This cover closes a small servo's gear room and hangs the servo in a tray. Datum: centre of the lower case's 21.3 × 11.6 mm rim, z up.
- Fit over a lip 0.5 mm high, 20.2 × 10.5 mm outside.
- Hold two 1 mm thread-cutting screws at (9.35, −4.5) and (−9.35, 4.5), tips at z 2.95.
- Rest on the tray at z 0, round a 23 × 12.5 mm opening; 1.6 mm screws at x ±13.7.
- Steady a 0.8 mm pin at x −0.65, ending at z 7.5. Clear its gears: 9.44 mm across to z 3.4, 3.18 mm to z 6.45.
- Guide a 4 mm journal at x 4.85; its shoulder at z 5.9 pulls up. Its wheel is 8.94 mm across, z 3.6 to 6.55, with a 6 mm recess; another, 9.43 mm, turns below z 1.3.
- Stop that wheel's lug (radius 4.84 mm, 24° wide, above z 2.1) at ±90° from +x under 0.118 N·m.
- An arm turns above z 8.5.
- Gears stay visible.
- 200,000 a year.

The gears must show and the volume carries a mould, so the cover is injection moulded in transparent PC. The tabs lie flat on the rim plane, where the mould parts, and have 1.8 mm holes.

The main roof stays low, at 4.8 mm. Only two round towers rise to 7.7 mm, over the output wheel and the last pinion. The side walls are 1.2 mm, scooped for the 9.44 mm wheel.

The journal runs in a 4.05 mm bore. Its bush hangs 0.7 mm below the roof into the wheel's recess, which makes it 1.7 mm long with its lead-in and lets its end take the pull. The pin's blind seat ends 0.1 mm below the tower's top, so a small nub outside brings the cover over it to 0.8 mm.

Two ribs reach in to radius 4.6 mm. They overlap the lug by 0.24 mm and still clear the tooth tips by 0.13 mm. The screws cut into 0.85 mm pilots.

The model, in build123d:

```python
"""Top cover, z up. Its rim, the brief's z 0, lies at z 15 here."""

from math import cos, radians, sin
from build123d import *

LENGTH, WIDTH, HEIGHT = 21.5, 11.8, 22.7
WALL, SHOULDER_T, LID, TOWER_WALL = 1.2, 1.1, 1.0, 0.9  # the sides; the shoulder; the towers' roofs and sides
DRAFT = 0.6
CORNER_R, EDGE_R = 0.9, 0.4
INSIDE_R = 0.3
DECK = 15.0
SHOULDER = 19.8
WHEEL_ROOM_D = 9.9
LIP_H = 0.5
LIP_RELIEF = 0.1
LEAD_IN = 0.2
TOWER_D, PIN_TOWER_D = WIDTH - 0.02, 5.8
PINION_ROOM_D = 3.8  # round the last pinion
NUB_D, NUB_H = 1.9, 0.7
TAB_SPAN, TAB_T, TAB_ROOT_W, TAB_TIP_W, TAB_R = 31.0, 1.2, 10.6, 9.4, 0.9
TAB_HOLE_D, TAB_HOLE_PITCH = 1.8, 27.4
SCREW_INSET = 1.4
SCREW_X, SCREW_Y = LENGTH / 2 - SCREW_INSET, WIDTH / 2 - SCREW_INSET
SCREW_PLACES = [(SCREW_X, -SCREW_Y), (-SCREW_X, SCREW_Y)]
SCREW_BOSS_R, SCREW_CLEAR_D, SCREW_PILOT_D, SCREW_PILOT_DEPTH = 1.5, 1.15, 0.85, 3.7
STAGE_3 = (0.25, (8, 0.5, 2.7, 1.65, 0.08), (36, -0.5, 9.26, 8.22, 0.13))
CENTRES = STAGE_3[0] * (STAGE_3[1][0] + STAGE_3[2][0]) / 2
OUTPUT_X = (LENGTH - WIDTH) / 2
PIN_X = OUTPUT_X - CENTRES
OUTPUT_Z = 18.6
JOURNAL_PLAY = 0.05
PIN_D = 0.8
PIN_BOSS_D = 1.8
PIN_BOSS_H = 0.15
PIN_PLAY = 0.02
PIN_SEAT_DEPTH = 1.05
PIN_LEAD_IN = 0.1
ROOF = HEIGHT - LID
PIN_ROOF = ROOF - PIN_BOSS_H
JOURNAL_D, SLEEVE_D, SLEEVE_DROP = 4.0, 5.6, 0.7  # the top cover's bush hangs into the wheel
TRAVEL = 90
LUG_ANGLE = 24
LUG_DROP = 1.5
STOP_R, STOP_ANGLE = 4.6, 16
UP = (Align.CENTER, Align.CENTER, Align.MIN)
DOWN = (Align.CENTER, Align.CENTER, Align.MAX)


def polar(r, angle):
    return r * cos(radians(angle)), r * sin(radians(angle))


def level(z):
    return Plane.XY.offset(z)


def outline(z, inset=0.0):
    """The case's plan, set in on all sides."""
    with BuildSketch(level(z)) as plan:
        RectangleRounded(LENGTH - 2 * inset, WIDTH - 2 * inset, max(CORNER_R - inset, EDGE_R))
    return plan.sketch


def screw_corners(z, r):
    """The two screw corners: round about the screw, square toward the outside."""
    with BuildSketch(level(z)) as corners:
        for x, y in SCREW_PLACES:
            with Locations((x + 2 * x / abs(x), y + 2 * y / abs(y))):
                RectangleRounded(2 * (r + 2), 2 * (r + 2), r)
    return corners.sketch


def room(z, depth):
    """The drafted hollow inside the walls and the two screw bosses, rounded at its far end."""
    with BuildPart() as hollow:
        extrude(outline(z, WALL), depth, taper=DRAFT)
        fillet(hollow.edges().group_by(Axis.Z)[-1 if depth > 0 else 0], INSIDE_R)
        extrude(screw_corners(z, SCREW_BOSS_R), depth, taper=-DRAFT, mode=Mode.SUBTRACT)
    return hollow.part


def lip(z, inset, relief):
    """The inner half of the wall, ending short of the screw bosses; with relief, the rebate that takes it."""
    with BuildSketch(level(z)) as ring:
        add(outline(0, inset))
        add(outline(0, WALL + relief), mode=Mode.SUBTRACT)
        add(screw_corners(0, SCREW_BOSS_R + 2 * LIP_RELIEF - relief), mode=Mode.SUBTRACT)
    return ring.sketch


def sector(z, inner, outer, start, end):
    with BuildSketch(level(z)) as plan:
        with BuildLine():
            ThreePointArc(polar(outer, start), polar(outer, (start + end) / 2), polar(outer, end))
            Line(polar(outer, end), polar(inner, end))
            ThreePointArc(polar(inner, end), polar(inner, (start + end) / 2), polar(inner, start))
            Line(polar(inner, start), polar(outer, start))
        make_face()
    return plan.sketch


with BuildPart() as cover:
    extrude(outline(DECK), SHOULDER - DECK, taper=DRAFT)
    fillet(cover.edges().group_by(Axis.Z)[-1], EDGE_R)
    # Towers over the output gear and the last pinion
    with BuildSketch(level(DECK)):
        with Locations((OUTPUT_X, 0)):
            Circle(TOWER_D / 2)
        with Locations((PIN_X, 0)):
            Circle(PIN_TOWER_D / 2)
    extrude(amount=HEIGHT - DECK, taper=DRAFT)
    fillet(cover.edges().group_by(Axis.Z)[-1], EDGE_R)
    with Locations((PIN_X, 0, HEIGHT)):
        Cylinder(NUB_D / 2, NUB_H, align=UP)
    fillet(cover.edges().group_by(Axis.Z)[-1], EDGE_R / 2)
    # Mounting tabs
    with BuildSketch(level(DECK)) as tabs:
        root = LENGTH / 2 - WALL
        Polygon((root, -TAB_ROOT_W / 2), (TAB_SPAN / 2, -TAB_TIP_W / 2), (TAB_SPAN / 2, TAB_TIP_W / 2), (root, TAB_ROOT_W / 2), align=None)
        fillet(tabs.vertices().group_by(Axis.X)[-1], TAB_R)
        mirror(about=Plane.YZ)
    extrude(amount=TAB_T, taper=DRAFT)
    with Locations(level(DECK + TAB_T)), GridLocations(TAB_HOLE_PITCH, 0, 2, 1):
        Hole(TAB_HOLE_D / 2)
    # Gear room, and the rebate for the lower case's lip
    add(room(DECK, SHOULDER - SHOULDER_T - DECK), mode=Mode.SUBTRACT)
    with BuildSketch(level(DECK)):
        with Locations((OUTPUT_X, 0)):
            Circle(TOWER_D / 2 - TOWER_WALL)
        with Locations((PIN_X, 0)):
            Circle(PINION_ROOM_D / 2)
    extrude(amount=ROOF - DECK, taper=DRAFT, mode=Mode.SUBTRACT)
    with BuildSketch(level(DECK)):
        with Locations((PIN_X, 0)):
            Circle(WHEEL_ROOM_D / 2)
    extrude(amount=SHOULDER - SHOULDER_T - DECK, taper=DRAFT, mode=Mode.SUBTRACT)
    extrude(lip(DECK, WALL / 2, LIP_RELIEF), LIP_H + LIP_RELIEF, mode=Mode.SUBTRACT)
    # Two ribs stop the output gear's lug
    for side in (1, -1):
        start = TRAVEL + LUG_ANGLE / 2
        rib = sector(OUTPUT_Z - LUG_DROP, STOP_R, WIDTH / 2 - WALL / 2, side * start, side * (start + STOP_ANGLE))
        extrude(rib.moved(Location((OUTPUT_X, 0))), ROOF - OUTPUT_Z + LUG_DROP, dir=(0, 0, 1))
    # Output bush, the gear pin's seat and the screws' pilots
    with BuildSketch(level(ROOF)):
        with Locations((OUTPUT_X, 0)):
            Circle(SLEEVE_D / 2)
    extrude(amount=-SLEEVE_DROP, taper=DRAFT)
    with Locations(Location((OUTPUT_X, 0, ROOF - SLEEVE_DROP), (180, 0, 0))):
        CounterSinkHole((JOURNAL_D + JOURNAL_PLAY) / 2, JOURNAL_D / 2 + 1.5 * LEAD_IN, LID + SLEEVE_DROP)
    with Locations(Location((PIN_X, 0, PIN_ROOF), (180, 0, 0))):
        Cylinder(PIN_BOSS_D / 2, PIN_BOSS_H, align=DOWN)
        CounterSinkHole((PIN_D + PIN_PLAY) / 2, (PIN_D + PIN_LEAD_IN) / 2, PIN_SEAT_DEPTH)
    with Locations(*[Location((x, y, DECK), (180, 0, 0)) for x, y in SCREW_PLACES]):
        CounterSinkHole(SCREW_PILOT_D / 2, SCREW_CLEAR_D / 2, SCREW_PILOT_DEPTH)

result = cover.part
```
